- One blade of a folding two-blade propeller, 30 x 9 inches, on a spraying drone. It turns clockwise seen from above.
- Datum: the blade's pivot, 28 mm from the rotor's axis and parallel to it. The tip circle is 381 mm in radius.
- A bronze bush, 10 mm outside and 8 long, turns on a 6 mm bolt. Between the friction washers there are 8 mm for the root.
- A post on the hub has its sides about 12 mm from the pivot; between its corners they are hollowed to 13.2 mm round the pivot, so that the root can turn. The blade folds 90 degrees either way and stops against it.
- Hover: 33 N a blade at 2,900 rpm. Worst: 67 N at 4,200 rpm, where bolt and hub allow a pull of about 2.1 kN.
- Branches, careless hands, pesticide, sun.
- 12,000 a year; users break them, so they must be cheap.

Blades that renters break must be cheap and alike. Injection-moulded PA6-GF30 gives the whole twisted form in one shot; carbon would be lighter but costs hand work.

**Root.** It is 24 mm wide, so its flat side meets the hub's post at 90 degrees, and it is rounded behind the pivot. Both faces are dished to a 6.2 mm web that runs straight into the blade, on the line of the pull. A full-height collar stays round the bush. Across the hole at least 14 x 6.2 = 87 mm² remains, so 2.1 kN gives 24 MPa on average. At the hole's edge it peaks at about three times that, some 70 MPa, and the lift's bending comes on top; moist PA6-GF30 breaks at about 110 MPa, so the margin is modest. Before release, moist blades from the mould must therefore survive a guarded spin at 5,150 rpm, which is 1.5 times the worst pull; this is still to be done. The hole is reamed to 10 mm for the bush.

**Blade.** It reaches 353 mm from the pivot. The chord grows to 69 mm, then tapers; the angle falls from 19 degrees to 6 at the tip, as a 9 inch pitch asks. Thickness drops from 6 to 1.4 mm, which keeps mass from the tip. The trailing edge is left 0.8 mm thick so that it fills.

The blade rises 1.6 degrees outward, so the pull takes some of the lift's bending off the root.

The part in FreeCAD (millimetres):

```python
"""Blade CW."""

import math
import FreeCAD as App
import Part
from FreeCAD import Vector

ROOT_D = 24
ROOT_T = 8
ROOT_WEB = 6.2
ROOT_BUSH = 10
BLADE = [(10, 11.6, -11.6, 0, 6), (18, 12.6, -13.4, 2, 6), (30, 15, -19.5, 9, 5.9), (46, 18, -28, 17, 5.6), (72, 24, -41, 19, 4.6), (115, 25, -41, 15, 4.2),
         (170, 22, -35, 11, 3.6), (230, 18, -28, 9, 3), (285, 15, -21, 7, 2.4), (325, 11, -15, 6, 2), (345, 8, -11, 6, 1.7), (353, 3, -7, 6, 1.4)]
BLADE_LAND, BLADE_CONING, BLADE_CAMBER = 0.8, 1.6, 0.05  # both blades together, in hover: 66 N and 2.2 N m at 2900 rpm; full throttle: 110 N at 3800 rpm on 44.4 V, 135 N at 4200 on a full battery


def tan(degrees):
    return math.tan(math.radians(degrees))


def foil(row, u, side):
    """A point of a blade's section: u runs from the leading edge to the trailing one; side is 1 above, -1 below, 0 on the camber line."""
    x, lead, trail, angle, thick = row
    y = lead + (trail - lead) * u
    oval = max(0, (BLADE[3][0] - x) / (BLADE[3][0] - BLADE[0][0]))  # the aerofoil fills out to an oval where it meets the root
    half = math.sqrt(u) * ((thick - BLADE_LAND / 2) * (1.3 * (1 - oval) * (1 - u) + oval * math.sqrt(1 - u)) + BLADE_LAND / 2)
    return Vector(x, y, (x - BLADE[0][0]) * tan(BLADE_CONING) + y * tan(angle) + min(angle / 8, 1) * BLADE_CAMBER * (lead - trail) * 4 * u * (1 - u) + side * half)


def blade_section(row):
    steps = [(k / 8) ** 2 for k in range(1, 9)]
    points = [*[foil(row, u, 1) for u in reversed(steps)], foil(row, 0, 0), *[foil(row, u, -1) for u in steps]]
    curve = Part.BSplineCurve()
    curve.interpolate(Points=points, Parameters=[float(k) for k in range(len(points))])
    return Part.Wire([curve.toShape(), Part.LineSegment(points[-1], points[0]).toShape()])


def root_plan(z, by, longer=0):
    """The outline of a blade's root, moved inward: round behind the pivot, square toward the blade."""
    r = ROOT_D / 2 - by
    flat = 1.5
    mid = flat + (r - flat) * math.sqrt(0.5)
    a, b = Vector(-r, -flat, z), Vector(-flat, -r, z)
    c, d = Vector(r + longer, -r, z), Vector(r + longer, r, z)
    e, f = Vector(-flat, r, z), Vector(-r, flat, z)
    return Part.Wire([
        Part.Arc(a, Vector(-mid, -mid, z), b).toShape(),
        Part.LineSegment(b, c).toShape(),
        Part.LineSegment(c, d).toShape(),
        Part.LineSegment(d, e).toShape(),
        Part.Arc(e, Vector(-mid, mid, z), f).toShape(),
        Part.LineSegment(f, a).toShape(),
    ])


lower, upper = [Part.makeLoft([root_plan(0, 0), root_plan(s * ROOT_T / 2, 0.15)], True, True) for s in (-1, 1)]
blade = lower.fuse(upper)
blade = blade.fuse(Part.makeLoft([blade_section(row) for row in BLADE], True, False, False, 8)).removeSplitter()

for s in (-1, 1):
    # in both faces, so that the web runs flush into the blade, on the line of the pull
    dish = Part.makeLoft([root_plan(s * ROOT_T / 2, 2.2, 4), root_plan(s * ROOT_WEB / 2, 3.1, 4)], True, True)
    depth = (ROOT_T - ROOT_WEB) / 2
    radius = (ROOT_BUSH + 5) / 2
    boss = Part.makeCone(radius, radius - depth * tan(35), depth, Vector(0, 0, s * ROOT_WEB / 2), Vector(0, 0, s))
    blade = blade.cut(dish.cut(boss))

blade = blade.cut(Part.makeCylinder(ROOT_BUSH / 2, ROOT_T, Vector(0, 0, -ROOT_T / 2)))

result = blade.mirror(Vector(0, 0, 0), Vector(0, 1, 0))
Part.show(result)
```
